Each track wheel of an 8 kg pool robot is moulded in glass-filled plastic and turns at 32 rpm on a fixed plastic stub, in pool water and without grease; the bearing between them is wanted, 400,000 a year. From the wheel's inner face, the hub's bore is 24 mm and 28.7 mm long, with two opposite slots 2.7 wide, 1.2 deep and 7.4 long, and three gate marks on its end face, 30, 150 and 270° round from one slot, that can stand up to 0.5 mm proud. The stub is 20 mm at that face, both narrow outward by 0.6° a side, the frame lies 3 mm inboard, a retaining washer lies 29 mm outboard, and one wheel may briefly carry 150 N.

Glass fibres in the hub would wear the stub, so the sliding surface has to be a different plastic. Acetal runs wet without grease and moulds to size. The pressure is low: 150 / (20 x 31) = 0.24 MPa.

The bush follows the taper of its neighbours, which is also its draft. Its bore is moulded with 0.3 mm of play on the stub, and its outside is 0.08 mm larger than the hub for a light press, leaving a wall of 1.9 mm. The press can close the bore by about 0.08 mm, so in the wheel the play may be only 0.3 - 0.08 = 0.22 mm, which still runs free. A press in plastic relaxes, so two keys 2.4 mm wide make the bush turn with the wheel.

A 30 mm flange, 2.7 mm thick, keeps the wheel off the frame with 0.3 mm to spare, and the far end stops 0.3 mm short of the washer. Six shallow notches under the flange clear the three gate marks whichever way round the keys go in.

The part in FreeCAD (millimetres):

```python
"""Wheel bush. Stub, bush and hub have the same slight taper, their draft. Two keys make it turn with the wheel."""

import math
import FreeCAD as App
import Part
from FreeCAD import Vector

SLIM = math.tan(math.radians(0.6))  # draft of ribs, bores and long cores
WHEEL_X = 146
STUB_D, STUB_END, BUSH_D, HUB_D = 20, 175, 24, 30
KEY_W, KEY_H, KEY_L = 2.4, 1, 7  # of the bush
WHEEL_GATES, WHEEL_GATE_ANGLE, GATE_ROOM = 3, 30, 0.6
PLAY = 0.3
GAP = 0.3
FRAME_X = 143
Z = Vector(0, 0, 1)


def rounded(half, y0, y1, z, r, grow=0.0):
    """A rectangle with round corners, centred in x, at height z."""
    x, y0, y1 = half + grow, y0 - grow, y1 + grow
    k = r * (1 - math.sqrt(0.5))  # from a corner's sides to the middle of its arc

    def line(a, b):
        return Part.LineSegment(Vector(*a, z), Vector(*b, z)).toShape()

    def arc(a, b, c):
        return Part.Arc(Vector(*a, z), Vector(*b, z), Vector(*c, z)).toShape()

    return Part.Wire([
        line((x, y0 + r), (x, y1 - r)),
        arc((x, y1 - r), (x - k, y1 - k), (x - r, y1)),
        line((x - r, y1), (-x + r, y1)),
        arc((-x + r, y1), (-x + k, y1 - k), (-x, y1 - r)),
        line((-x, y1 - r), (-x, y0 + r)),
        arc((-x, y0 + r), (-x + k, y0 + k), (-x + r, y0)),
        line((-x + r, y0), (x - r, y0)),
        arc((x - r, y0), (x - k, y0 + k), (x, y0 + r)),
    ])


def tapered(half, y0, y1, z0, z1, r, lean):
    """A drafted block with round corners: these sizes at z0, growing by lean toward z1."""
    wires = [rounded(half, y0, y1, z0, r), rounded(half, y0, y1, z1, r, lean * abs(z1 - z0))]
    return Part.makeLoft(wires, True, True)


def bore(z):
    return Vector((STUB_D + PLAY) / 2 - z * SLIM, 0, z)


def seat(z):
    return Vector(BUSH_D / 2 + 0.04 - z * SLIM, 0, z)


flange, end = WHEEL_X - FRAME_X - GAP, STUB_END - WHEEL_X - GAP
profile = Part.makePolygon([
    bore(0.5 - flange),
    Vector(STUB_D / 2 + 0.7, 0, -flange),
    Vector(HUB_D / 2, 0, -flange),
    Vector(HUB_D / 2, 0, 0),
    seat(0),
    seat(end - 0.6),
    Vector(BUSH_D / 2 - 0.8, 0, end),
    bore(end),
    bore(0.5 - flange),
])
bush = Part.Face(profile).revolve(Vector(0, 0, 0), Z, 360)

keys = tapered(BUSH_D / 2 + KEY_H, -KEY_W / 2, KEY_W / 2, -1, KEY_L, 0.5, -SLIM)
keys = keys.cut(Part.makeCylinder(BUSH_D / 2 - 1, KEY_L + 3, Vector(0, 0, -2)))
bush = bush.fuse(keys).removeSplitter()

# room for the wheel's gate marks, either way round
room = Part.makeBox(HUB_D, 4, GATE_ROOM, Vector(-HUB_D, -2, -GATE_ROOM))
room = room.cut(Part.makeCylinder(seat(0).x, 2, Vector(0, 0, -1)))
for i in range(2 * WHEEL_GATES):
    angle = WHEEL_GATE_ANGLE + i * 180 / WHEEL_GATES
    bush = bush.cut(room.rotated(Vector(0, 0, 0), Z, angle))

result = bush.removeSplitter()
Part.show(result)
```
